- Closes one end of a small quadcopter's body; the body has one at each end, 40 a year in all.
- The body's end is a 40 mm circle with four flats 38 mm apart.
- It has four pilot holes for 1.6 mm screws with 2.8 mm heads, on radius 18.3, at 45° to the flats.
- A foam crash pad sits on the outside. Inside the lower end, a 7.5 g battery cell rests on a taped area of 20 × 12 mm, and comes out with this part.
- In a 2 m fall the pad presses on it with 310 N, spread over the whole face.
- Every gram counts: under 1 g each.

The pad spreads the blow and the body's rim stands behind the edge, so I choose a thin sheet; its unsupported middle must be proved by drops. I cut it by laser from 0.3 mm woven glass laminate. Its area of about 1,210 mm² makes 0.36 cm³, or roughly 0.7 g.

The outline follows the body's end exactly, flats included, so nothing stands out to catch in a crash. The four holes are 2.0 mm, which leaves 0.2 mm round each screw for the scatter of the pilots and still 0.7 mm of sheet to the edge. The 2.8 mm heads cover them.

It has no front or back, so one pattern serves as lid and as battery hatch.

The model, in CadQuery:

```python
"""Cover."""

import cadquery as cq

GLASS = 0.3  # fibreglass sheet
SCREW_CLEAR = 2
CASE_D, CASE_FLAT = 40, 19
COVER_SCREW_R = 18.3


# closes the case under each pad; the lower one is the cell's hatch
cover = (
    cq.Workplane("XY")
    .circle(CASE_D / 2)
    .extrude(GLASS)
    .intersect(
        cq.Workplane("XY").rect(2 * CASE_FLAT, 2 * CASE_FLAT).extrude(GLASS)
    )
    .cut(
        cq.Workplane("XY")
        .polarArray(COVER_SCREW_R, 45, 360, 4)
        .circle(SCREW_CLEAR / 2)
        .extrude(GLASS)
    )
)

result = cover
```
